Five keys on a table-top medical appliance need a cover that drips cannot pass and that a weak finger can press.
- Datum: centre of the appliance's face, x right, y up.
- The panel is stuck into a shallow recess, from x = -54.7 to 54.7 and y = -44.7 to 7.9. Its lower corners have a 15.2 mm radius, its upper ones 0.5. The recess depth will follow the panel, to lie flush.
- Caps of 11.5 mm diameter stand at (-37.5, -1.5), (-18.5, -1.5) and (0.5, -1.5). Caps of 13.5 mm stand at (-25, -25) and (0.5, -25). Each moves in a hole 0.8 mm larger.
- Only the middle 4 mm of a cap meets the panel, 0.1 mm below it. The switch then moves 0.25 mm and takes 1.6 N.
- A press should take 6 N or less. A heavy finger gives 30 N.
- Keys must be found by touch.
- 20,000 a year.

Drips rule out any opening, so the panel is one closed film that flexes over the caps. I choose 0.3 mm polycarbonate: it bends through the 0.35 mm stroke and can be embossed warm. I estimate about 4.5 N a key, of which the switch takes 1.6; to be tested.

A raised ring marks each key for the finger. It is 1.5 mm wide and 0.5 mm high, with the cap's own outside diameter. The ring is hollow underneath and works like a shallow fold that eases the stroke. Its underside is the same arc set 0.3 mm lower, so the wall is 0.3 mm at the crest but only about 0.16 mm at the ring's inner and outer foot. A crack would start there; repeated presses are to be tested.

The outline is 108.9 x 52.1 mm, which leaves 0.25 mm to the recess on every side. The lower corners follow the recess at the same gap. Between the keys the film is bonded to the recess floor, which takes part of a broad finger's press; 30 N from a narrow one is to be tested. The film is formed over a plinth with five ridges and then trimmed round its edge.

The model, in build123d:

```python
"""Key panel. It has no opening; the embossed rings mark the keys and ease their stroke."""

import math
from build123d import *

CASE_W, CASE_D, CASE_R = 115, 95, 18
RIM_W = 2.8
BAR_Y, BAR_W = 8.6, 1.4  # the rib between window and key panel
FILM_T = 0.3
FACE_PLAY = 0.25
SMALL_KEY_D, LARGE_KEY_D = 11.5, 13.5
KEYS = {"speed": (-37.5, -1.5, SMALL_KEY_D), "strength": (-18.5, -1.5, SMALL_KEY_D), "time": (0.5, -1.5, SMALL_KEY_D),
        "start": (-25, -25, LARGE_KEY_D), "power": (0.5, -25, LARGE_KEY_D)}
KEY_RING_W, KEY_RING_H = 1.5, 0.5


def outline(corners):
    """A face through corners (x, y) or (x, y, radius)."""
    points = [Vector(c[0], c[1]) for c in corners]
    turns = []
    for k, corner in enumerate(corners):
        here = points[k]
        back, on = (points[k - 1] - here).normalized(), (points[(k + 1) % len(points)] - here).normalized()
        setback = corner[2] / math.tan(math.radians(back.get_angle(on)) / 2) if len(corner) > 2 else 0
        turns.append((here + back * setback, here + on * setback, -back))
    with BuildSketch() as face:
        with BuildLine():
            for (_, last, _), (start, end, heading) in zip(turns[-1:] + turns, turns):
                if (start - last).length > 1e-6:
                    Line(last, start)
                if (end - start).length > 1e-6:
                    TangentArc(start, end, tangent=heading)
        make_face()
    return face.sketch


def rounded_corners(x0, y0, x1, y1, low, high):
    """A rectangle's corners, with one radius below and one above."""
    return [(x, y, r) if r else (x, y) for x, y, r in ((x0, y0, low), (x1, y0, low), (x1, y1, high), (x0, y1, high))]


def cut_from_sheet(corners, thickness):
    """A flat piece under z = 0."""
    with BuildPart() as piece:
        extrude(outline(corners), thickness, dir=(0, 0, -1))
    return piece.part


def face_corners(side, play=0):
    """The window's recess above the bar (1), or the key panel's below it."""
    x, y, r = CASE_W / 2 - RIM_W - play, CASE_D / 2 - RIM_W - play, CASE_R - RIM_W - play
    edge = BAR_Y + side * (BAR_W / 2 + play)
    return rounded_corners(-x, edge, x, y, 0.5, r) if side > 0 else rounded_corners(-x, -y, x, edge, r, 0.5)


def key_rings():
    """A round ridge on z = 0 about each key."""
    with BuildPart() as rings:
        for x, y, d in KEYS.values():
            with BuildSketch(Plane.XZ.shift_origin((x, 0, 0)).offset(-y)):
                with BuildLine():
                    ridge = ThreePointArc((d / 2 - KEY_RING_W, 0), ((d - KEY_RING_W) / 2, KEY_RING_H), (d / 2, 0))
                    Line(ridge @ 1, ridge @ 0)
                make_face()
            revolve(axis=Axis((x, y, 0), (0, 0, 1)))
    return rings.part


with BuildPart() as panel:
    add(cut_from_sheet(face_corners(-1, FACE_PLAY), FILM_T))
    add(key_rings())
    add(key_rings().moved(Pos(0, 0, -FILM_T)), mode=Mode.SUBTRACT)

result = panel.part
```
